A massage head taps by means of a small shaft that a 40 W motor drives at 650 to 750 turns a minute, through a flat elastic belt 12 mm wide and 1.2 mm thick. This pulley sits on the motor's plain 5 mm shaft, which turns at 2,000 a minute and ends 31 mm from the motor's face; the belt's middle runs 22 mm from that face, to a 42 mm pulley whose axis is 55 mm away. It passes 0.19 N m, runs in a closed, dry space beside greased gears, and 4,000 are needed a year.

The speeds set the diameter. Measured at the middle of the belt's thickness, a 14 mm pulley gives 2,000 × 15.2 / 43.2 = 704 turns a minute.

The torque is small, so the pulley needs no screw. Nor can it be pressed on. With a bore of 4.98 mm on the 5 mm shaft, over the full 16 mm of length, the 0.02 mm of interference grips with about 149 MPa on 251 mm², which at a friction of 0.1 takes 3.7 kN to press home. The motor is closed at the rear, so its shaft cannot be backed up, and its small bearings would take that force. Nor can the pulley go on before the motor is mounted, as its flanges do not pass the 16 mm hole in the mounting plate. So the bore is reamed to 5.02 mm, to slide on, and fixed with retaining compound. At a shear strength of 10 MPa that holds 251 × 10 × 2.5 = 6,300 N mm, or 6.3 N m, against the 0.19 N m needed. Shaft and bore are wiped free of grease first, and the pulley is set 1 mm short of the shaft's end; the belt goes on once the compound has cured.

It is turned from aluminium 6061-T6 in one piece. The belt's track is 13 mm wide, which leaves the belt 0.5 mm on each side. Flanges 1.5 mm thick and 17 mm across keep the belt on a plain cylindrical track. The pulley reaches from 14 to 30 mm off the motor's face, so the shaft supports all of it.

The part in FreeCAD (millimetres):

```python
"""Motor pulley. Its axis is z, which points away from the motor; z = 0 lies 25 mm from the motor's face."""

import FreeCAD as App
import Part
from FreeCAD import Vector

TAP_PULLEYS = (42, 14)
BELT_SIZE, BELT_X = (12, 1.2), -3  # (width, thickness), and its middle


def turned(profile):
    """A body of revolution about z from corners (radius, z)."""
    points = [Vector(radius, 0, z) for radius, z in profile]
    face = Part.Face(Part.makePolygon([*points, points[0]]))
    return face.revolve(Vector(0, 0, 0), Vector(0, 0, 1), 360)


def pulley_profile(d, bore):
    r, flange = d / 2, 1.5
    near, far = (BELT_X + side * (BELT_SIZE[0] + 1) / 2 for side in (-1, 1))
    low, high = near - flange, far + flange
    return [(bore / 2, low), (r + flange, low), (r + flange, near), (r, near), (r, far), (r + flange, far), (r + flange, high),
            (bore / 2, high)]


MOTOR_PULLEY = pulley_profile(TAP_PULLEYS[1], 5.02)  # slides on the 5 mm shaft, and is fixed with retaining compound

result = turned(MOTOR_PULLEY)
Part.show(result)
```
